This plate is the floor of a ducted four-rotor drone frame and carries its motors, each pushing up with 4 N. From the frame's centre, x right and y forward, the motors stand at (±53, ±40.5) on four M2 screws on a 12 mm circle, with a shaft clip that needs a 5 mm hole; M2 frame screws enter posts at (±12.9, ±70.8) and (±26.1, 0), and controller boards use M2 holes on a centred 20 mm square, straight or turned 27°, or a 25.5 mm square turned −27°.

Duct walls keep the body 41.2 mm from each motor axis and inside a line from (19.5, 65) to (14.2, 73.7), mirrored at each corner. They can be crossed only through 6.4 mm notches, which lie at 223° and 146° from the front right motor and are mirrored for the others. The frame must stay light; 2,000 are needed a year.

The duct walls stand between the motors and the body, so each 18 mm pad reaches the body on two arms, one through each notch. The arms are 5.8 mm wide, which leaves 0.3 mm a side.

The plate is 3 mm phenolic laminate, light and routed flat in one set-up. With half the thrust on each arm, the root sees 2 N × 41.7 mm / 8.7 mm³ = 9.6 MPa, which is small. Stiffness is the weaker side of this material, so the arms have no holes along their length.

A 2 mm router bit leaves 1.1 mm radii at the arm roots. The body's edge stands 41.7 mm from the motor axes, not right at the 41.2 mm limit, so that these radii clear the notch walls.

All M2 holes are 2.2 mm. Windows take out weight between the screw rows and leave a rib along each duct. A central window with cut corners lies between the board holes.

CAD program (CadQuery, mm):

```python
"""Bottom plate."""

from math import hypot
import cadquery as cq

MOTOR_X, MOTOR_Y = 53, 40.5
END_POST = (12.9, 70.8)
MID_POST = (26.1, 0)
BOTTOM_T = 3
MOTORS = [(sx * MOTOR_X, sy * MOTOR_Y) for sx in (1, -1) for sy in (1, -1)]
HALF_POSTS = [END_POST, MID_POST, (END_POST[0], -END_POST[1])]
POSTS = [(sx * x, y) for sx in (1, -1) for x, y in HALF_POSTS]
M2_CLEAR = 2.2
CORNER_R = 1.1  # left by a 2 mm router bit
SIDE_X = 29.7
BOTTOM_ARC_R = 41.7
SHOULDER, LUG_TIP = (19.3, 65), (14, 73.7)
LUG_INNER_X, END_NOTCH = 9.2, (6.5, 69)
WINDOW_ARC_R = 44.6  # the windows keep a rib along each duct
SPINE_X = 2.2
WAIST_WINDOW = [(SPINE_X, 25.1), (10, 31.5), (10, 40), (SPINE_X, 43.9)]
FAN_WINDOW = [(SPINE_X, 48.4), (9.5, 43.9), (13, 58.5), (SPINE_X, 53.8)]
END_WINDOW = [(SPINE_X, 57.7), (12.4, 62.2), (10.2, 66), (SPINE_X, 66)]
PAD_D, PAD_HOLE_D, MOTOR_PCD = 18, 5, 12  # 14xx and 15xx motors: 4 x M2 on a 12 mm circle
STRUT_W, STRUT_L = 5.8, 46.5
INNER_STRUT, OUTER_STRUT = 223, 146  # directions from the front right motor
STACK_SMALL, STACK_WHOOP = 20, 25.5  # standard M2 patterns of a controller stack and of an all-in-one board
STACK_AIM = 27  # a board turned this far faces a USB slot in the duct wall with its socket
STACK_PATTERNS = [(STACK_SMALL, 0), (STACK_SMALL, STACK_AIM), (STACK_WHOOP, -STACK_AIM)]
STACK_WINDOW, STACK_WINDOW_CHAMFER = (13, 20), 3
WIRE_WINDOW = [(SPINE_X, 20.5), (11, 20.5), (11, 28)]


def duct(arc_r):
    """A disc around the front right motor."""
    return cq.Workplane("XY", origin=(*MOTORS[0], 0)).circle(arc_r).extrude(BOTTOM_T)


def body_quarter():
    """The front right quarter of the waisted body, without pad and arms."""
    end = [(SIDE_X, 0), (SIDE_X, MOTOR_Y), SHOULDER, LUG_TIP, (LUG_INNER_X, LUG_TIP[1]), END_NOTCH]
    return (
        cq.Workplane("XY")
        .polyline([(0, 0), *end, (0, END_NOTCH[1])])
        .close()
        .extrude(BOTTOM_T)
        .cut(duct(BOTTOM_ARC_R))
    )


def arm():
    """The front right motor pad with its two struts toward the body."""
    strut = cq.Workplane("XY").box(STRUT_L, STRUT_W, BOTTOM_T, centered=(False, True, False))
    return (
        cq.Workplane("XY")
        .circle(PAD_D / 2)
        .extrude(BOTTOM_T)
        .union(strut)
        .rotate((0, 0, 0), (0, 0, 1), INNER_STRUT - OUTER_STRUT)
        .union(strut)
        .rotate((0, 0, 0), (0, 0, 1), OUTER_STRUT)
        .translate((*MOTORS[0], 0))
    )


def lattice_window(corners):
    """A window with rounded corners, in all four quarters."""
    return (
        cq.Workplane("XY")
        .polyline(corners)
        .close()
        .extrude(BOTTOM_T)
        .cut(duct(WINDOW_ARC_R))
        .edges("|Z")
        .fillet(CORNER_R)
        .mirror("XZ", union=True)
        .mirror("YZ", union=True)
    )


def make_bottom_plate():
    plate = (
        body_quarter()
        .union(arm())
        .mirror("XZ", union=True)
        .mirror("YZ", union=True)
        .edges("|Z")
        .fillet(CORNER_R)
    )
    for corners in (WIRE_WINDOW, WAIST_WINDOW, FAN_WINDOW, END_WINDOW):
        plate = plate.cut(lattice_window(corners))

    window = (
        cq.Workplane("XY")
        .box(*STACK_WINDOW, BOTTOM_T, centered=(True, True, False))
        .edges("|Z")
        .chamfer(STACK_WINDOW_CHAMFER)
        .edges("|Z")
        .fillet(CORNER_R)
    )
    plate = plate.cut(window)

    r = MOTOR_PCD / 2
    motor_screws = [(x + dx, y + dy) for x, y in MOTORS for dx, dy in ((r, 0), (0, r), (-r, 0), (0, -r))]
    plate = plate.pushPoints(MOTORS).circle(PAD_HOLE_D / 2).cutBlind(BOTTOM_T)
    plate = plate.pushPoints(motor_screws + POSTS).circle(M2_CLEAR / 2).cutBlind(BOTTOM_T)
    for pitch, turn in STACK_PATTERNS:
        plate = (
            plate.polarArray(hypot(pitch, pitch) / 2, 45 + turn, 360, 4)
            .circle(M2_CLEAR / 2)
            .cutBlind(BOTTOM_T)
        )
    return plate


result = make_bottom_plate()
```
